An outdoor cabinet for a high-voltage resistor hangs its walls on a rigid frame. This part is the upright at a corner of that frame.

- It stands on a flat corner pad. The roof lies 1433 mm above its foot.
- At foot and head, two horizontal rails meet it at right angles. Their ends stop 50 mm from the outer corner, with outer faces flush.
- Wall panels are held by M6 screws driven from outside, when nobody can reach behind. The screws lie 17 mm from the outer corner, at 12, 193, 374, 555, 736, 917, 973, 1042, 1097, 1223 and 1350 mm above the foot.
- Depending on the corner, these screws enter one face or both. Two corners need one more at 1365 mm in the other face.
- A crane lifts up to 450 kg through the four uprights.
- Rain and long life without upkeep.
- 480 a year, preferably all alike.

Two faces at right angles, rails from two sides and screws from outside all suit a plain angle. I saw it from 50 x 50 x 6 mm mild steel, 1433 mm long, so that the rails butt against the edges of its legs.

The screws set the thickness, not the lift. Each upright takes 450 x 9.81 / 4 = 1.1 kN, and beside two tapped holes 492 mm² remain, so the pull is about 2 MPa. Since no nut can be held behind a closed wall, the legs themselves carry the M6 threads, and 6 mm gives six turns.

Both legs get the same twelve holes, 17 mm from the heel. Some stay unused, but one post then fits every corner and can't be mixed up.

The holes are drilled and tapped after welding, so heat doesn't shift them. Hot-dip zinc follows, with the threads masked. The open section lets the zinc drain and reach every face.

CAD program (CadQuery, mm):

```python
"""Post. Both legs are tapped M6, so that one post suits every corner. z counts from the floor, 165 below the post's foot."""

import cadquery as cq

ANGLE = 50
POST_T = 6
PAD_T = 10
CASTOR_H = 155
T = 2
HEIGHT = 1600
BASE_Z, TOP_Z = CASTOR_H + PAD_T, HEIGHT - T
SCREW_IN = 17
LOWER_SCREWS = [177 + 181 * i for i in range(6)]
UPPER_SCREWS, TOP_SCREW = [1138, 1207, 1262, 1388, 1515], 1530

POST_HOLES = [(SCREW_IN, z) for z in LOWER_SCREWS + UPPER_SCREWS + [TOP_SCREW]]

# Angle along z with its heel on the axis
post = (
    cq.Workplane("XY", origin=(0, 0, BASE_Z))
    .polyline([(0, 0), (ANGLE, 0), (ANGLE, POST_T), (POST_T, POST_T), (POST_T, ANGLE), (0, ANGLE)])
    .close()
    .extrude(TOP_Z - BASE_Z)
)

for plane, depth in (("XZ", -POST_T), ("YZ", POST_T)):
    post = post.cut(cq.Workplane(plane).pushPoints(POST_HOLES).circle(3).extrude(depth))

result = post
```
